Two of these, one on each side wall of a polypropylene shroud, keep a controller drawer from tipping when it is pulled out 300 mm, and also stop it when it slides shut; that makes 600 a year. Lengths count rearward from the rear face of the shut drawer's front, and heights from the shelf that the drawer slides on: its runners are 32 mm high and 390 mm long and run 0.6 mm from the wall, the shelf's front edge is 29.5 mm ahead, the wall has vent slots from 51.4 mm up, the shroud's back is 417 mm behind, and the controller's case stands 37 mm in from the wall. The drawer is estimated at 3 kg, with its centre of mass 120 mm behind that face when shut, and the shelf falls 10 degrees to the rear.

A plain bar above each runner does both jobs. I saw it from 9.53 mm polypropylene sheet, 12.7 mm high, because it needs no holes and welds to the wall.

It is 390 mm long. With the drawer 300 mm out, 90 mm of runner is still under it. The drawer's weight then hangs 150 mm ahead of the shelf's edge, and the runners' ends push up 119.5 mm behind that edge: 3 x 9.81 x 150 / 119.5 = 37 N, or about 19 N on each guide.

The bar's underside lies 32.6 mm above the shelf, so the runner slides with 0.6 mm of play. Its back is let 2 mm into the wall, which locates it for welding, and 7.5 mm stand out. That covers 6.9 mm of the runner's width. The top ends 6 mm below the vents.

The front end is the stop. On the slope the drawer leans on the two guides with only 3 x 9.81 x sin 10° = 5 N.

CAD program (OpenSCAD, mm):

```openscad
// Drawer guide. Keeps the drawer from tipping; the drawer's front stops on its end.
// x counts from the front face of the shut drawer's front, 9.53 mm ahead of the brief's datum; y is the height above the shelf.

$fn = 96;

BOARD = 9.53;
DRAWER_PLAY = 0.6;
RUNNER_H = 32;
RUNNER_L = 390;
GUIDE_H = 12.7;

translate([BOARD, RUNNER_H + DRAWER_PLAY, 0])
    cube([RUNNER_L, GUIDE_H, BOARD]);
```
